A 100 g camera is trapped between two plates in a drone's nose with 0.1 mm of play, and something must press it up against the upper plate with roughly 20 N so that it doesn't rattle. The only room is a 1.8 mm gap under the camera's thinner half, which is 32.2 mm square. From the middle of that half, with x to the aircraft's left, the floor plate has an opening of 15 x 22 mm centred at x = -0.3 that must stay open, and three thin wires run fore and aft between x = 13.4 and 16. The part must stay in place while the camera is out. 1,500 a year.

Twenty newtons over a gap that varies by a tenth or two calls for something soft with a long squeeze. Rubber this thin would be far too stiff, so I use microcellular foam, die-cut from sheet and stuck to the floor plate.

It is 2.5 mm thick and squeezed to 1.8 mm, which is 28%. A tenth of a millimetre of error then changes the squeeze by only 4 points.

The outline is 25.4 x 29.5 mm with 3.5 mm corners. It stops at x = 12.9, so the wires pass beside it without being pinched. A 15 x 22 mm window matches the plate's opening and leaves a frame 3.75 to 5.7 mm wide, enough to handle and to stick down.

The frame's area is about 410 mm², so 20 N asks for 49 kPa from the foam at that squeeze. The grade is chosen for this, and the force is to be tested on the first samples.

CAD program (build123d, mm):

```python
"""Camera pad. Origin in the middle of its underside, at x = 0.2 from the middle of the camera's thinner half.
CORE_WINDOW_X and PAD_X are measured from the aircraft's centreline, where the middle of that half is at x = -19.5."""

from build123d import *

CORE_WINDOW_X, CORE_WINDOW, CORE_WINDOW_R = -19.8, (15, 22), 2
PAD_T, PAD_X, PAD, PAD_R = 2.5, -19.3, (25.4, 29.5), 3.5  # microcellular urethane foam under the camera's thinner half, squeezed to 1.8: about 20 N take up the camera's play

with BuildPart() as pad:
    with BuildSketch():
        RectangleRounded(*PAD, PAD_R)
        with Locations((CORE_WINDOW_X - PAD_X, 0)):
            RectangleRounded(*CORE_WINDOW, CORE_WINDOW_R, mode=Mode.SUBTRACT)
    extrude(amount=PAD_T)

result = pad.part
```
